- The foot plate of a humanoid robot of 1.39 kg, which at times stands on this foot alone.
- Datum: centre of the bracket above it; y to the back.
- Bracket: 49 mm wide, y -17 to 16, flat underneath. Its M2 threads stand at x ±22.2, y ±9.
- The ankle axis is 10 mm inward of the datum. Support must reach 45 mm ahead of and behind it, and 15 mm inward.
- The robot's middle plane, which the other foot must not cross either, is 31.5 mm inward.
- A 1 mm rubber sheet is glued underneath, so nothing may stand out there.
- Load: 14 N at the toe.
- Dry indoor floors; 4,000 a year.

With 14 N at the toe, 35 mm ahead of the bracket's floor, the plate sees about 0.5 N m. I use 1.5 mm 5052 and fold up both long edges to 6 mm. The channel is about nine times as stiff as the flat sheet, and its stress stays near 17 MPa.

It is 102 mm long and 57 mm wide. From the ankle axis it reaches 50 mm forward, 52 mm back and 18.5 mm inward. The inner edge stays 3 mm from the robot's middle plane, so two feet side by side have 6 mm between them. The floor between the bends is 51 mm wide, which leaves 1 mm on either side of the bracket. Toe and heel corners are cut back by 4 mm.

The support needed inward sets this width, since the underside is flat only to where the bend begins to curve up. With a floor just as wide as the bracket, the flat would end 14.5 mm from the ankle axis and miss the need by 0.5 mm. Here it reaches 15.5 mm.

The four holes are countersunk from below to 4.5 mm, so the heads lie flush under the rubber. Nothing is threaded, and a laser and a brake make it without a die. The holes are drilled and countersunk after folding.

CAD program (OpenSCAD, mm):

```openscad
/* Sole. A shallow channel with chamfered toe and heel. The origin lies on its underside, under the foot bracket. */

$fn = 96;
eps = 0.01;

T_HEAVY = 1.5;  // the sheet, and the inside radius of its bends
M2_CLEAR = 2.2;
SINK_D = 4.5;  // for ISO 10642 M2
SOLE_L = 102;
SOLE_W = 57;  // so wide that the flat underside reaches 15.5 mm inward of the ankle axis
SOLE_RIM = 6;
SOLE_TOE = 4;
SOLE_Y = 1;
SOLE_FLAT = SOLE_W / 2 - 2 * T_HEAVY;
SOLE_SCREWS = [for (i = [-1, 1], j = [-1, 1]) [i * 22.2, j * 9]];
TOE_R = 3;
RIM_R = 1;

rim = SOLE_L / 2 - SOLE_TOE;

// The flat sheet, with rounded corners at the toe and heel only.
module flat_outline() {
    x = SOLE_FLAT - SOLE_TOE - TOE_R * tan(22.5);
    hull() {
        square([2 * SOLE_FLAT, 2 * rim], center = true);
        for (i = [-1, 1], j = [-1, 1])
            translate([i * x, j * (SOLE_L / 2 - TOE_R)]) circle(TOE_R);
    }
}

// A trough in (x, z) whose lower corners have radius r about the bend lines.
module trough(r, top) {
    hull() {
        for (s = [-1, 1])
            translate([s * SOLE_FLAT, 2 * T_HEAVY]) circle(r);
        translate([-SOLE_FLAT - r, 2 * T_HEAVY])
            square([2 * (SOLE_FLAT + r), top - 2 * T_HEAVY]);
    }
}

// The rim seen from the side, in (y, z).
module rim_outline() {
    hull() {
        translate([-rim, -eps]) square([2 * rim, 2 * T_HEAVY + eps]);
        for (s = [-1, 1])
            translate([s * (rim - RIM_R), SOLE_RIM - RIM_R]) circle(RIM_R);
    }
}

// The sheet between its two bent-up sides.
module channel() {
    intersection() {
        rotate([90, 0, 0])
            linear_extrude(SOLE_L, center = true)
                difference() {
                    trough(2 * T_HEAVY, SOLE_RIM);
                    trough(T_HEAVY, SOLE_RIM + eps);
                }
        rotate([90, 0, 90])
            linear_extrude(SOLE_W + 2, center = true)
                rim_outline();
    }
}

// A clearance hole, countersunk from the underside.
module screw_hole() {
    sink = (SINK_D - M2_CLEAR) / 2;
    translate([0, 0, -eps]) {
        cylinder(d = M2_CLEAR, h = T_HEAVY + 2 * eps);
        cylinder(r1 = SINK_D / 2 + eps, r2 = M2_CLEAR / 2, h = sink + eps);
    }
}

difference() {
    translate([0, SOLE_Y, 0]) {
        linear_extrude(T_HEAVY) flat_outline();
        channel();
    }
    for (p = SOLE_SCREWS)
        translate(p) screw_hole();
}
```
